We need a small instrument panel for the left side of a tracked machine. Positions are mm forward of the sprocket axis and above ground. It stands on the top edge of the hull's 6 mm side plate, at height 790, flush with that plate's outer face. A hinged hood closes 0.8 mm outside this face. The hood has a notch with corners at (1164, 790), (1220, 925), (1425, 921) and (1498, 790), and the panel must fill it from behind and stay put when the hood opens.

It carries a display with a body of 135 x 90 x 30 mm, centred at (1350, 870). The display's 4.3 inch picture, 95 x 54 mm, must be seen, and it has four M4 threads, 11 mm deep, on a 120 x 76 mm pattern. A 22 mm key switch goes at (1240, 835). Expect rain, mud and vibration. 60 a year.

The panel has to close a notch and hold two instruments, so a flat plate is enough. I laser-cut it from 3 mm S355 and weld its 378 mm lower edge to the hull plate, which is the same steel. The weld runs inside only, in the 3 mm step that the thicker hull plate leaves: the shut hood covers both ends of this edge with 0.8 mm to spare, and would foul a bead on the outer face.

The outline follows the notch but is larger. It reaches 945 mm high, 20 mm or more above the notch, and passes its sloping sides by at least 11 mm, so no gap shows when the hood is shut. The upper corners have a 15 mm radius.

The display sits behind a 100 x 60 mm window. Four 4.5 mm holes take its M4 screws. A 12 mm screw passes 3 mm of plate and has 9 mm left for the display's 11 mm thread, so it can't bottom. The key switch gets a 22.5 mm hole. Everything is cut in one setting, with no bend.

CAD program (build123d, mm):

```python
"""Console left."""

import math
from build123d import *

SIDES = (-1, 1)  # left, right
CLEAR = {3: 3.4, 4: 4.5, 5: 5.5, 6: 6.6, 8: 9, 10: 11, 12: 13.5, 16: 17.5, 20: 22}  # clearance holes, ISO 273
CONSOLE, CONSOLE_T = [(1152, 790), (1530, 790), (1435, 945, 15), (1216, 945, 15)], 3
DISPLAY = (1350, 870)
DISPLAY_WINDOW = (100, 60)
DISPLAY_SCREWS = (120, 76)
KEY_SWITCH, BUTTON_HOLE = (1240, 835), 22.5  # IEC 60947-5-1 panel hole


def grid(width, height, centre=(0, 0)):
    return [(centre[0] + a * width / 2, centre[1] + b * height / 2) for a in SIDES for b in SIDES]


def rounded(points, closed=True):
    """The wire through an outline's corners, with their radii and chamfers."""
    at, joints = [Vector(*p[:2]) for p in points], []
    for k, p in enumerate(points):
        r = p[2] if len(p) > 2 and (closed or 0 < k < len(at) - 1) else 0
        if not r:
            joints.append([at[k]])
            continue
        a, b = (at[k - 1] - at[k]).normalized(), (at[(k + 1) % len(at)] - at[k]).normalized()
        half = math.acos(a.dot(b)) / 2
        reach = r / math.tan(half) if r > 0 else -r
        crest = [at[k] + (a + b).normalized() * (r / math.sin(half) - r)] if r > 0 else []
        joints.append([at[k] + a * reach, *crest, at[k] + b * reach])
    edges = []
    for k, joint in enumerate(joints):
        if len(joint) > 1:
            edges.append(Edge.make_three_point_arc(*joint) if len(joint) == 3 else Edge.make_line(*joint))
        following = joints[(k + 1) % len(joints)][0]
        if (closed or k < len(joints) - 1) and (following - joint[-1]).length > 1e-6:
            edges.append(Edge.make_line(joint[-1], following))
    return Wire(edges)


def outline(points):
    face = Face(rounded(points))
    return face if face.normal_at().Z > 0 else -face


def holes(points, diameter):
    """Round holes in the sketch that is being drawn."""
    with Locations(*points):
        Circle(diameter / 2, mode=Mode.SUBTRACT)


with BuildPart() as part:
    with BuildSketch(Plane.YZ):
        add(outline(CONSOLE))
        with Locations(DISPLAY):
            RectangleRounded(*DISPLAY_WINDOW, 4, mode=Mode.SUBTRACT)
        holes(grid(*DISPLAY_SCREWS, DISPLAY), CLEAR[4])
        holes([KEY_SWITCH], BUTTON_HOLE)
    extrude(amount=CONSOLE_T / 2, both=True)

result = part.part
```
